- Job: carry and guide the right-hand end of a roasting spit inside a countertop oven, while the spit is turned by hand.
- Spit: round end, 7.5 mm in diameter. It must be held over at least 4 mm of its length and be free to turn and lift out.
- Wall: vertical steel sheet, 0.5 mm thick. The spit's axis is square to it. A round hole of up to 7 mm may be pierced on that axis, and both sides can be reached before the oven is closed.
- Room: the rack's frame slides past 10 mm above the axis, close to the wall.
- Spit tip: it ends 2.5 mm from the wall's inner face.
- Load: half of a 1.5 kg roast, about 7.5 N downwards.
- Surroundings: air up to 230 °C, fat, salt and wiping.
- Quantity: 100,000 a year.

A small round cup does the job, and at 100,000 a year cold heading makes it without turning chips. It is C10C steel, soft enough to be formed cold and then upset in place, with nickel plating against fat and salt.

The cup is 12 mm across and 8 mm long. Its 8 mm bore gives the spit's end 0.5 mm of play. The bore is 6 mm deep and leaves a 2 mm floor, so the tip stops 0.5 mm short of it. An outer radius of 6 mm stays clear of the rack frame 10 mm above the axis.

A 6 mm tail passes through the wall and is upset behind it to an 8 mm head, 1 mm thick. The broad cup face then bears on the thin sheet. With 7.5 N at the cup's mouth, 8 mm out, the tail sees 60 Nmm, or about 3 MPa.

The shape has no undercut before setting: one blow extrudes the tail and a second sinks the cup.

The model, in FreeCAD:

```python
"""Spit socket. A blind cup as set: its tail is upset behind the right wall."""

import FreeCAD as App
import Part
from FreeCAD import Vector

T = 0.5
SOCKET_D = 12
SOCKET_L = 8
SOCKET_TAIL = 6

cup = Part.makeCylinder(SOCKET_D / 2, SOCKET_L)
bore = Part.makeCylinder(SOCKET_D / 2 - 2, SOCKET_L, Vector(0, 0, 2))
tail = Part.makeCylinder(SOCKET_TAIL / 2, T, Vector(0, 0, -T))
upset = Part.makeCylinder(SOCKET_TAIL / 2 + 1, 1, Vector(0, 0, -T - 1))

socket = cup.cut(bore).multiFuse([tail, upset]).removeSplitter()

result = socket
Part.show(result)
```
